- The control face of a commercial ice maker needs a front that keeps wash water from the electronics behind it.
- The face is flat black acrylic, 665 × 134 mm, with 1 mm corner radii.
- Set flush in its openings are seven round lamps of 18 mm, four touch keys of 39 mm and two displays of 40 × 27 mm. Each has a 0.5 mm gap all round.
- The keys sense a finger through whatever covers them; lamps and digits must stay readable.
- Wet hands, wiping with kitchen cleaner, room temperature.
- 1,500 a year.

Thirteen openings, each with a gap round it, are thirteen ways in for water. Sealing them one by one would take thirteen gaskets. One sheet over the whole face closes them all, provided it is clear and has no openings of its own.

I choose clear self-adhesive PET film, 0.5 mm thick. Because lamps, keys and displays are flush with the acrylic, the film lies flat and has only the 0.5 mm gaps to bridge. It puts just 0.5 mm between finger and key, which suits capacitive sensing.

The outline repeats the face: 665 × 134 mm with 1 mm corners. The only edge that a cloth can catch is then the outer one. The film is die cut and stuck on last, and a scratched one can be replaced by itself.

The part in CadQuery (millimetres):

```python
"""Fascia overlay. One clear self-adhesive sheet over lamps, keys and displays keeps water from the board."""

import cadquery as cq

WIDTH, HEIGHT = 760, 1884
HALF = WIDTH / 2
PLAY = 0.5  # between cut or folded pieces
LEG_H = 115
BIN_H = 976
GASKET = 4
HEAD_Z = LEG_H + BIN_H + GASKET
HEAD_H = HEIGHT - HEAD_Z
LIP = 26
STRIP = 47
FRONT_X = HALF - STRIP - PLAY
FASCIA_H = 134
FASCIA_Z = HEAD_H - LIP - PLAY - FASCIA_H
FASCIA_R = 1
OVERLAY = 0.5
BOARD_Z = 695


def fascia_outline():
    """From the middle of the board, face up."""
    return (
        cq.Sketch()
        .push([(0, FASCIA_Z - BOARD_Z + FASCIA_H / 2)])
        .rect(2 * FRONT_X, FASCIA_H)
        .reset()
        .vertices()
        .fillet(FASCIA_R)
    )


result = cq.Workplane("XY").placeSketch(fascia_outline()).extrude(OVERLAY)
```
